A sack gripper hangs from a bridge over a belt conveyor, and this is the bridge's rear member: it rests on two 80 mm square legs, centred 675 mm either side of its middle, and 80 mm square cross members meet its front face there. At 53 mm either side of the middle, M12 bolts 120 mm long clamp a 20 mm column plate on its top, with nuts underneath; the column puts 750 N down and up to 500 N sideways on it. It also carries a small box shelf on its front face 287 mm to the right, M6 conduit clamps on top at 514 and 200 mm to the left, and M6 hose clips on the rear face, 10 mm below mid-height, at 200 and 560 mm to the right; 40 are needed a year, for a dusty hall.

The beam spans 1,350 mm between leg centres with 750 N in the middle. I take square tube 80 × 80 × 3 in S235: it matches the legs for welding, sags 0.2 mm, and sees about 20 MPa at the bolt holes with the side load added. Sawn to 1,430 mm, it ends flush with the legs' outer sides.

M12 bolts would crush a 3 mm wall, so each passes through a sleeve. The top wall has 13.5 mm holes for the bolts, and the bottom wall 25.5 mm holes through which the 25 mm sleeves go in until they meet the top wall.

The conduit clamps and hose clips need M6 threads where nobody can reach inside. Four 9 mm holes take blind rivet nuts, two in the top and two in the rear face. All holes are drilled in a jig, as they lie on three sides of the tube.

CAD program (FreeCAD, mm):

```python
"""Rear beam, drawn along z from its left end; +y is up and +x points to the rear."""

import FreeCAD as App
import Part
from FreeCAD import Vector

SIDES = (1, -1)
CLEAR = {5: 5.5, 6: 6.6, 8: 9, 10: 11, 12: 13.5, 16: 17.5}  # ISO 273, medium
BEAM, BEAM_WALL, BEAM_R = 80, 3, 6  # square tube, EN 10219
LEG_X = 675
BEAM_L = 2 * LEG_X + BEAM
SLEEVE_HOLE = 25.5
BRIDGE_BOLT_X = 53
REAR_CLAMP_X = (-514, -200)
RIVET_HOLE = 9
BEAM_CLIP_X = (560, 200)
BEAM_CLIP_DROP = 10


def rounded_bar(side, radius, length):
    bar = Part.makeBox(side, side, length, Vector(-side / 2, -side / 2, 0))
    corners = [e for e in bar.Edges if abs(e.CenterOfMass.z - length / 2) < 1e-4]
    return bar.makeFillet(radius, corners)


def square_tube(side, wall, radius, length):
    return rounded_bar(side, radius, length).cut(rounded_bar(side - 2 * wall, radius - wall, length))


def beam_jig(clamps):
    mid = BEAM_L / 2
    return ([(Vector(0, BEAM / 2, mid + s * BRIDGE_BOLT_X), Vector(0, -1, 0), CLEAR[12], BEAM_WALL) for s in SIDES]
            + [(Vector(0, -BEAM / 2, mid + s * BRIDGE_BOLT_X), Vector(0, 1, 0), SLEEVE_HOLE, BEAM_WALL) for s in SIDES]
            + [(Vector(0, BEAM / 2, mid + x), Vector(0, -1, 0), RIVET_HOLE, BEAM_WALL) for x in clamps])


REAR_BEAM_JIG = beam_jig(REAR_CLAMP_X) + [(Vector(BEAM / 2, -BEAM_CLIP_DROP, BEAM_L / 2 + x), Vector(-1, 0, 0), RIVET_HOLE, BEAM_WALL) for x in BEAM_CLIP_X]

piece = square_tube(BEAM, BEAM_WALL, BEAM_R, BEAM_L)
for mouth, along, d, depth in REAR_BEAM_JIG:
    piece = piece.cut(Part.makeCylinder(d / 2, depth + 2, mouth - along, along))

result = piece
Part.show(result)
```
